- Encloses the elbow belt in a robot's upper arm and takes the shoulder's drive torque into the arm.
- Datum: shoulder axis (0, 0), elbow at (130, 0); y = 0 at the seam with a flat arm plate, + outward.
- Arm plate: 45 mm high at the joints; M3 threads at (22, 18), (50, 18), (84, 18), (120, 18), (40, −13), (84, −13); Ø3 pins at (0, −18) and (122, −18), 5 mm proud.
- Belt: 6 mm wide, on two pulleys that reach y = 9 and have one Ø28 flange each. The shoulder pulley's hub, Ø19, reaches y = 12, and a Ø14 shaft leaves through the shoulder.
- Elbow: a 15 × 24 × 5 bearing from y = 10.
- Shoulder wheel: meets the arm at y = 20 with three M3 screws and three Ø3 pins, alternating on a 22.5 mm circle. A Ø30 ring slides on up to there from y = 12.
- An idler's nut moves ±2.5 mm in z at (53, −2.3).
- Back stop: at the end of the shoulder's range the arm's lower edge lands on a fixed block, at x = 27 to 35 and z = −17.5, from y = 6 outward.
- Torque: 1.6 N m at a stall. Printers have 200 mm beds. 20 a year.

The torque comes in through three pins, so each one takes 1.6 / (3 × 0.01125) = 47 N at a stall. On 3 × 5 mm of plastic that is about 3 MPa, low enough for a PETG print.

The pins sit in radial slots that are tight across. Together they centre the wheel and carry the torque, even if the two prints differ slightly in size. They and the three screw inserts share a Ø30 boss, 8 mm high, with a 15 mm bore for the shaft.

The shell is 12 mm thick. A channel 29 mm wide and 10 mm deep holds the belt and leaves a 2 mm outer wall, with 1 mm between the pulleys and its floor, because that floor prints on supports. Two islands in the channel carry the lower screws. A second boss holds the elbow bearing.

The pin at the elbow has a round hole, which keeps the elbow's bearings in line. The one at the shoulder has a slot that takes up the spacing error. The seam face prints on the bed.

The model, in build123d:

```python
"""Arm shell. The seam lies at y = -2 here, so every y is 2 less than in the brief."""

import math
from build123d import *

ARM_L = 130
FIT = 0.1  # bearing pockets and dowel holes, on the diameter: they print that much small
END_FLOAT = 0.2  # of a shaft between its bearings
SHELL_SAG = 0.4
PULLEY_ROOM = 1  # between the arm's pulleys and the shell's supported floors
LEAD = 0.4  # lead-in chamfers
M3_SINK = 6.72
M3_COARSE = 3.6  # ISO 273 coarse, where dowels locate the piece and its screws stand far from them
INSERT_D = 4
INSERT_HOLE = 5.5
DOWEL_D, DOWEL_SEAT, DOWEL_L, DOWEL_ROOM = 3, 2.98, 10, 0.6  # the seat is a press fit
DOWEL_SLIP, SHOULDER_SLIP = 0.5, 0.3  # each way, of a dowel along its slot
B6806, B6804, B6802, B688, B623 = (30, 42, 7), (20, 32, 7), (15, 24, 5), (8, 16, 5), (3, 10, 4)  # bore, outside, width
LIP = {B6806: 39.4, B6804: 29.5, B6802: 21.8, B688: 14}  # shoulder bores that touch the outer ring only
TENSION = 1.5
PITCH = 2
BELT_BACK = 0.38
ARM_TEETH = 40
ARM_BELT_L = 344
SHOULDER_HUB_Y = 18
SHOULDER_PCD = 22.5
SHOULDER_BORE = 15
SHOULDER_SCREWS, SHOULDER_DOWELS = (60, 180, 300), (0, 120, 240)
RELAY_HUB_D = 19
RELAY_HUB_Y = 10
ARM_PULLEY_Y = (-1.5, 7)
ARM_R, ARM_WAIST, WAIST_FROM, WAIST_TO = 22.5, -17.5, 6, 22
ARM_SEAM = -2
ARM_FAR = 10
CHANNEL_R, CHANNEL_Y, RIM = 14.5, ARM_PULLEY_Y[1] + PULLEY_ROOM, 18
SHELL_SCREWS = [(22, RIM), (50, RIM), (40, -13), (84, RIM), (84, -13), (ARM_L - 10, RIM)]
DOWELS = [(ARM_L - 8, -RIM), (0, -RIM)]  # the first has the round hole, which keeps the elbow's two bearings in line
IDLER_X = 53
IDLER_TRAVEL = 2.5
ELBOW_FAR_BOSS_Y = 14.8
LOW, HIGH = (Align.CENTER, Align.CENTER, Align.MIN), (Align.CENTER, Align.CENTER, Align.MAX)
NEAR, FAR = -1, 1


def polar(r, angle):
    return r * math.cos(math.radians(angle)), r * math.sin(math.radians(angle))


def side(y):
    """The sketch plane across the joint axes at y; it faces the near side."""
    return Plane.XZ.offset(-y)


def facing(way, y, spots=((0, 0),)):
    """Places at y whose z points to the near or the far side."""
    return [Plane((x, y, z), (1, 0, 0), (0, way, 0)).location for x, z in spots]


def boss(places, d, height):
    with Locations(*places):
        Cylinder(d / 2, height, align=LOW)


def bore(places, d, depth, lead=0):
    """Holes that go in against each place's z, with a lead-in."""
    with Locations(*places):
        Cylinder(d / 2, depth, align=HIGH, mode=Mode.SUBTRACT)
        if lead:
            Cone(d / 2, d / 2 + lead, lead, align=HIGH, mode=Mode.SUBTRACT)


def slots(y, spots, d, depth, turn=0, travel=TENSION):
    """Tensioning slots from y toward the far side."""
    with BuildSketch(side(y)) as slot:
        with Locations(*spots):
            SlotCenterToCenter(2 * travel, d, rotation=turn)
    extrude(slot.sketch, amount=-depth, mode=Mode.SUBTRACT)


def dowel_slot(place, width, depth, slip, turn=0):
    """A blind slot with a lead-in. It holds its dowel sideways only, so that the spacing of two prints may differ."""
    with BuildSketch(Plane(place)) as slot:
        SlotCenterToCenter(2 * slip, width, rotation=turn)
    extrude(slot.sketch, amount=-depth, mode=Mode.SUBTRACT)
    with BuildSketch(Plane(place).offset(-LEAD)) as mouth:
        SlotCenterToCenter(2 * slip, width, rotation=turn)
    extrude(mouth.sketch, amount=LEAD, taper=-45, mode=Mode.SUBTRACT)


def corners(sketch, *points):
    """The sketch's vertices at those points."""
    return [sketch.vertices().sort_by_distance((*p, 0))[0] for p in points]


def pitch_r(teeth):
    return teeth * PITCH / (2 * math.pi)


def belt_runs(wheels):
    """For each wheel: the heading and length of the run that leaves it, and the angle of wrap on the next wheel."""
    pairs = list(zip(wheels, wheels[1:] + wheels[:1]))
    heads = [math.atan2(b[1] - a[1], b[0] - a[0]) + math.asin((a[2] - b[2]) / math.dist(a[:2], b[:2])) for a, b in pairs]
    spans = [math.sqrt(math.dist(a[:2], b[:2]) ** 2 - (a[2] - b[2]) ** 2) for a, b in pairs]
    wraps = [(q - p) % math.copysign(2 * math.pi, b[2]) for p, q, (a, b) in zip(heads, heads[1:] + heads[:1], pairs)]
    return list(zip(pairs, heads, spans, wraps))


def belt_length(wheels):
    return sum(span + wrap * b[2] for (a, b), head, span, wrap in belt_runs(wheels))


def taut(layout, length, low, high):
    """The layout, between two settings, at which a belt of that length is tight."""
    for _ in range(40):
        mid = (low + high) / 2
        low, high = (mid, high) if belt_length(layout(mid)) < length else (low, mid)
    return layout(low)


def arm_loop(idler):
    return [(ARM_L, 0, pitch_r(ARM_TEETH)), (0, 0, pitch_r(ARM_TEETH)), (IDLER_X, idler, -B623[1] / 2 - BELT_BACK)]


ARM_LOOP = taut(arm_loop, ARM_BELT_L, -15, 5)
IDLER = ARM_LOOP[2][:2]
SHOULDER_HOLES, SHOULDER_PINS = ([polar(SHOULDER_PCD / 2, a) for a in angles] for angles in (SHOULDER_SCREWS, SHOULDER_DOWELS))


def arm_outline():
    waist = [(WAIST_FROM, -ARM_R), (WAIST_TO, ARM_WAIST), (ARM_L - WAIST_TO, ARM_WAIST), (ARM_L - WAIST_FROM, -ARM_R)]
    with BuildSketch() as outline:
        with BuildLine():
            Polyline((0, -ARM_R), *waist, (ARM_L, -ARM_R))
            ThreePointArc((ARM_L, -ARM_R), (ARM_L + ARM_R, 0), (ARM_L, ARM_R))
            Line((ARM_L, ARM_R), (0, ARM_R))
            ThreePointArc((0, ARM_R), (-ARM_R, 0), (0, -ARM_R))
        make_face()
        fillet(corners(outline, *waist), 30)
    return outline.sketch


thick, elbow = ARM_FAR - ARM_SEAM, [(ARM_L, 0)]
with BuildPart() as shell:
    with BuildSketch(side(ARM_SEAM)):
        add(arm_outline())
    extrude(amount=-thick)
    chamfer(shell.edges().group_by(Axis.Y)[-1], LEAD)
    with BuildSketch(side(ARM_SEAM)):  # belt channel
        with Locations((ARM_L / 2, 0)):
            SlotCenterToCenter(ARM_L, 2 * CHANNEL_R)
        with Locations(*[spot for spot in SHELL_SCREWS if spot[1] < 0]):
            Circle(3.8, mode=Mode.SUBTRACT)
    extrude(amount=ARM_SEAM - CHANNEL_Y, mode=Mode.SUBTRACT)
    boss(facing(FAR, ARM_FAR), B6806[0], SHOULDER_HUB_Y - ARM_FAR)  # takes the shoulder wheel
    chamfer(shell.edges().group_by(Axis.Y)[-1], LEAD)
    bore(facing(FAR, SHOULDER_HUB_Y), SHOULDER_BORE, thick, LEAD)
    bore(facing(NEAR, CHANNEL_Y), RELAY_HUB_D + 1, RELAY_HUB_Y + PULLEY_ROOM - CHANNEL_Y)
    bore(facing(FAR, SHOULDER_HUB_Y, SHOULDER_HOLES), INSERT_D, INSERT_HOLE)
    for place, angle in zip(facing(FAR, SHOULDER_HUB_Y, SHOULDER_PINS), SHOULDER_DOWELS):  # radial slots, tight across: they centre the shoulder wheel and take its torque
        dowel_slot(place, DOWEL_SEAT, DOWEL_L / 2 + DOWEL_ROOM, SHOULDER_SLIP, -angle)
    boss(facing(FAR, ARM_FAR, elbow), B6802[1] + 7, ELBOW_FAR_BOSS_Y - ARM_FAR)
    bore(facing(NEAR, CHANNEL_Y, elbow), B6802[1] + FIT, B6802[2] + END_FLOAT + SHELL_SAG, LEAD)
    bore(facing(FAR, ELBOW_FAR_BOSS_Y, elbow), LIP[B6802], thick)
    slots(ARM_SEAM, [IDLER], 9, thick, 90, IDLER_TRAVEL)  # way to the idler's nut
    with Locations(*facing(FAR, ARM_FAR, SHELL_SCREWS)):
        CounterSinkHole(M3_COARSE / 2, M3_SINK / 2, counter_sink_angle=90)
    fixed, sliding = facing(NEAR, ARM_SEAM, DOWELS)
    bore([fixed], DOWEL_D + FIT, DOWEL_L / 2 + DOWEL_ROOM, LEAD)
    dowel_slot(sliding, DOWEL_D + FIT, DOWEL_L / 2 + DOWEL_ROOM, DOWEL_SLIP)

result = shell.part
```
